A red three-digit LED display sits behind a steel instrument panel. Its opening needs a cover that lets the lit digits through and hides everything else.

- The opening is 32 × 15.5 mm with 0.5 mm corner radii. Take its centre as datum.
- The cover goes on the panel's flat rear face and must not show an edge from the front.
- The display's front, 30.2 × 16 mm, is 2 mm behind that rear face.
- The nearest post is 21.5 mm to the side of the centre, and an access hole begins 14.5 mm below it.
- It may be touched and wiped, and must not shatter if a tool knocks it.
- 50,000 a year, at the lowest cost.

The cover is a flat piece of dark red polycarbonate. The tint passes the red light of the digits and hides the unlit segments and the board. Polycarbonate takes a knock from a tool without shattering.

It measures 38 × 21.5 mm, 3 mm more than the opening on every side. That lap takes the adhesive and keeps the edge out of sight, while the side edges stay 2.5 mm clear of the nearest post. At 1 mm thick it leaves 1 mm to the display, so the two do not touch.

With no step or clip the part needs no mould: a steel-rule die cuts it from tinted sheet. The corners have a 1 mm radius, which suits a bent rule.

The part in OpenSCAD (millimetres):

```openscad
// Window.

$fn = 96;

SHEET = 1;
WINDOW = [32, 15.5];
WINDOW_LAP = 3;
CORNER_R = 1;

module window() {
    linear_extrude(SHEET)
        offset(r = CORNER_R)
            offset(delta = -CORNER_R)
                square([for (s = WINDOW) s + 2 * WINDOW_LAP], center = true);
}

window();
```
